Please design the cover of a cable box on a robot's foot. It carries the two sockets that the installer plugs into, and it must keep dust out.

The body behind it is a sheet tray, 300 mm wide, 210 high and 110 deep, open in front and at its left and right ends. Its front lips have M4 nuts 115 mm either side of the middle and 93 mm above and below it, and leave 172 mm free between them. A 6 mm foam strip goes on each open end and wants to be squeezed by a third.

The power socket needs a window of 35 x 112 mm and four M4 screws at ±16 and ±65 mm from its centre; its flange is 43 x 140. The data socket needs a 20 mm hole and four M3 screws on a 28 mm circle; its flange is 27 mm square. Yearly need: 400.

Three open sides call for a U: one front and two ends, bent from 2 mm DC01 sheet after laser cutting. Two bends close the whole box.

Inside, the ends stand 308 mm apart, 4 mm clear of the tray on each side. The 6 mm foam is pressed to 4, the third that it wants. Outside, the lid measures 312 x 210 x 112 mm.

Along its top and bottom the lid lies on the tray's lips, with screws 230 mm apart, and 2 mm sheet doesn't lie flat enough over that length to keep dust out if it lies there bare. So each lip gets a 3 mm bead of silicone sealant, from one foam strip to the other, before the lid is screwed on, and a new one whenever it has been off. It's a neutral-curing silicone, as the acid that other kinds give off would corrode the sockets' contacts.

The sockets sit side by side, with centres 55 mm to one side of the middle and 60 to the other. One above the other, with the power socket upright, their flanges would take 167 of the 172 mm between the lips and leave no room for fingers and plugs.

The power socket's screws go into clinch nuts in 5.4 mm holes, as the sheet is too thin to tap. The data socket has 3.4 mm clearance holes and loose M3 nuts. Four 4.5 mm holes take the screws into the tray.

CAD program (CadQuery, mm):

```python
"""Connector lid, drawn with its front facing up: x runs along the box's width, y along its height, and z from the tray's back to the front."""

import math
import cadquery as cq

ORIGIN = (0, 0)


def polar(r, angle, centre=ORIGIN):
    return (centre[0] + r * math.cos(math.radians(angle)), centre[1] + r * math.sin(math.radians(angle)))


def circle(d, count, first=0, centre=ORIGIN):
    return [polar(d / 2, first + 360 * k / count, centre) for k in range(count)]


CLEARANCE = {3: 3.4, 4: 4.5, 5: 5.5, 6: 6.6, 8: 9, 10: 11, 12: 13.5, 16: 17.5, 24: 26}
SHEET = 2
CLINCH_HOLE = 5.4
GASKET_GAP = 4  # for the foam at the ends; a bead of silicone seals the lid to the tray's lips
CONNECTOR_BOX = span, width, depth = 210, 300, 110
X30_AT, X30_WINDOW, X30_SPOTS = (-55, 0), (35, 112), [(u * 16, v * 65) for u in (-1, 1) for v in (-1, 1)]  # Han 24 B bulkhead housing
X31_AT, X31_HOLE, X31_SPOTS = (60, 0), 20, circle(28, 4, 45)  # M23 flange socket


def moved(points, centre):
    return [(p[0] + centre[0], p[1] + centre[1]) for p in points]


def block(width, span, height, radius):
    return (
        cq.Workplane("XY")
        .box(width, span, height, centered=(True, True, False))
        .edges("|Y and >Z")
        .fillet(radius)
    )


def lid_spots(span, width):
    return [(v * (width / 2 - 35), u * (span / 2 - 12)) for u in (-1, 1) for v in (-1, 1)]


def lid(span, width, depth):
    """The front of a box and its two ends; it lies across the tray."""
    inside = width + 2 * GASKET_GAP
    outer = block(inside + 2 * SHEET, span, depth + SHEET, 2 * SHEET)
    inner = block(inside, span + 2, depth, SHEET)
    return outer.cut(inner)


SOCKET_Z = depth + SHEET

window = cq.Sketch().rect(*X30_WINDOW).vertices().fillet(SHEET)

result = (
    lid(*CONNECTOR_BOX)
    .faces(">Z")
    .workplane(origin=(0, 0, SOCKET_Z))
    .pushPoints(lid_spots(span, width))
    .hole(CLEARANCE[4], 2 * SHEET)
    .pushPoints([X30_AT])
    .placeSketch(window)
    .cutBlind(-2 * SHEET)
    .pushPoints([X31_AT])
    .hole(X31_HOLE, 2 * SHEET)
    .pushPoints(moved(X30_SPOTS, X30_AT))
    .hole(CLINCH_HOLE, 2 * SHEET)
    .pushPoints(moved(X31_SPOTS, X31_AT))
    .hole(CLEARANCE[3], 2 * SHEET)
)
```
